A car's suction accumulator needs its lower half, which holds the pool of refrigerant and oil and is welded into an aluminium upper half. Measured down from the vessel's top, the upper half offers a seat of 89.3 mm bore from 80 to 88 mm; inside, a centred bent tube 81 mm wide reaches down to 193.5 mm and draws oil at its lowest point, below which no more than 15 ml may stay; the oil filter under it, 19 mm square, reaches down to 196.5 mm, and its four nylon spokes spanning 84.5 mm must bear on a straight wall at 175 to 178 mm. The vessel may be 225 mm high, is proved at 25 bar, must not burst at 50 and meets road salt; 50,000 a year.

The seat fixes the outside at 89 mm, with 0.15 mm of play all round. A wall of 2.28 mm leaves an 84.44 mm bore: 1.7 mm free on each side of the tube, and a squeeze of 0.08 mm on the spokes. Hoop stress is 2.5 × 86.7 / (2 × 2.28) = 48 MPa at proof and 95 MPa at 50 bar.

The material is 6061, which welds to the upper half and is stronger than 3003 beside the seam. The cup is 122 mm deep, 1.4 times its width, so it is drawn from soft sheet in four draws and solution-treated to T4.

The floor is domed, with an 89 mm crown and a 14 mm knuckle, because a flat one would bulge under pressure. Its inside lies 6 mm below the tube and clears the filter's corners by 2 mm, and the dish there holds only about 10 ml. The straight wall runs to about 181 mm, past the spokes.

CAD program (FreeCAD, mm):

```python
"""Lower shell, dome down. z runs up from the dome's lowest point, 202 mm below the vessel's top."""

from math import asin, cos, pi, sin
import FreeCAD as App
import Part
from FreeCAD import Vector

CAN_D, CAN_H = 89, 202
WALL = 2.28
CROWN_R, KNUCKLE_R = 89, 14
RIM_END = 88
LAP = 8


def cup(inset, height):
    """The solid within a shell's outside (inset 0) or inside (inset its wall), dome down."""
    r, crown, knuckle = CAN_D / 2 - inset, CROWN_R - inset, KNUCKLE_R - inset
    slope = asin((r - knuckle) / (crown - knuckle))
    knuckle_z = CROWN_R - (crown - knuckle) * cos(slope)
    middle = (slope + pi / 2) / 2

    bottom = Vector(0, 0, inset)
    joint = Vector(crown * sin(slope), 0, CROWN_R - crown * cos(slope))
    side = Vector(r, 0, knuckle_z)
    rim = Vector(r, 0, height)
    top = Vector(0, 0, height)

    profile = Part.Wire([
        Part.Arc(
            bottom,
            Vector(crown * sin(slope / 2), 0, CROWN_R - crown * cos(slope / 2)),
            joint,
        ).toShape(),
        Part.Arc(
            joint,
            Vector(r - knuckle + knuckle * sin(middle), 0, knuckle_z - knuckle * cos(middle)),
            side,
        ).toShape(),
        Part.makeLine(side, rim),
        Part.makeLine(rim, top),
        Part.makeLine(top, bottom),
    ])
    return Part.Face(profile).revolve(Vector(0, 0, 0), Vector(0, 0, 1), 360)


height = CAN_H - RIM_END + LAP
result = cup(0, height).cut(cup(WALL, height))
Part.show(result)
```
